This is the fixed reaction plate of a spring-applied motor brake: the friction disc is pressed against it.

Interfaces, from the brake's axis:
- friction ring 70 to 92 mm in diameter, pressing with 456 N and dragging with 7.5 N m;
- three spacer posts, 7 mm in diameter, at radius 50.5 mm and 45°, 165° and 285°, each drilled for an M4 screw;
- a 42 mm toothed hub turning inside;
- three M4 cap screws that fix the brake to the motor, at radius 50.5 mm and 105°, 225° and 345°. They go in past the plate once the brake is built, and their heads are 7 mm across, so stay within radius 47 mm there.

Room: motor leads pass close by, so stay within radius 54 mm between the posts and 59 mm at them. Nothing may stand out on the side away from the disc.

The release gap is only 0.2 mm, so the face must be flat. It works dry, up to 140 °C. Plan for 12,000 a year.

Flatness matters most with a 0.2 mm gap, so the plate is stamped from S235 and ground on both faces to 3.8 mm.

Its ring runs from 66 to 93 mm diameter. That backs the whole friction ring with a little to spare and stays well inside the leads. It also lets the heads of the fixing screws pass, with 50.5 - 3.5 - 46.5 = 0.5 mm to spare. Only three ears, of 6.5 mm radius, reach out to the posts, ending at radius 57. Fillets of 4 mm join them to the ring, where the clamping force bends them.

Screw heads may not stand out, so the 4.5 mm holes are countersunk to 9 mm, drilled in a jig. The cone takes 2.25 mm of the thickness and leaves a 1.55 mm straight land beneath. Each screw carries a third of the spring force, 152 N, and 7.5 N m / 50.5 mm / 3 = 50 N of drag.

The model, in CadQuery:

```python
"""Brake plate."""

import math

import cadquery as cq

CLEAR = {2: 2.2, 2.5: 2.9, 3: 3.4, 4: 4.5, 6: 6.6}
BRAKE_PCD = 101
GUIDE_ANGLE = 45
PLATE_T = 3.8
PLATE_BORE = 66
PLATE_D = 93
PLATE_EAR_R = 6.5
COUNTERSINK_D = 9
CORNER_R = 4


def polar(radius, angle):
    """The point at a radius and an angle in degrees about the plate's axis."""
    a = math.radians(angle)
    return cq.Vector(radius * math.cos(a), radius * math.sin(a), 0)


# Each corner arc is centred where it touches both the disc and the ear
disc_r = PLATE_D / 2
ear_at = BRAKE_PCD / 2
corner_at = disc_r + CORNER_R
reach = PLATE_EAR_R + CORNER_R
spread = math.degrees(
    math.acos((ear_at**2 + corner_at**2 - reach**2) / (2 * ear_at * corner_at))
)

start = polar(disc_r, GUIDE_ANGLE - 120 + spread)
plan = cq.Workplane("XY").moveTo(start.x, start.y)
for i in range(3):
    angle = GUIDE_ANGLE + 120 * i
    ear = polar(ear_at, angle)
    ear_start, ear_end = [
        ear + (polar(corner_at, angle + side * spread) - ear) * (PLATE_EAR_R / reach)
        for side in (-1, 1)
    ]
    plan = (
        plan.threePointArc(polar(disc_r, angle - 60), polar(disc_r, angle - spread))
        .tangentArcPoint(ear_start, relative=False)
        .tangentArcPoint(ear_end, relative=False)
        .tangentArcPoint(polar(disc_r, angle + spread), relative=False)
    )

result = (
    plan.close()
    .extrude(PLATE_T)
    .faces(">Z")
    .workplane(origin=(0, 0, PLATE_T))
    .hole(PLATE_BORE)
    .polarArray(BRAKE_PCD / 2, GUIDE_ANGLE, 360, 3)
    .cskHole(CLEAR[4], COUNTERSINK_D, 90)
)
```
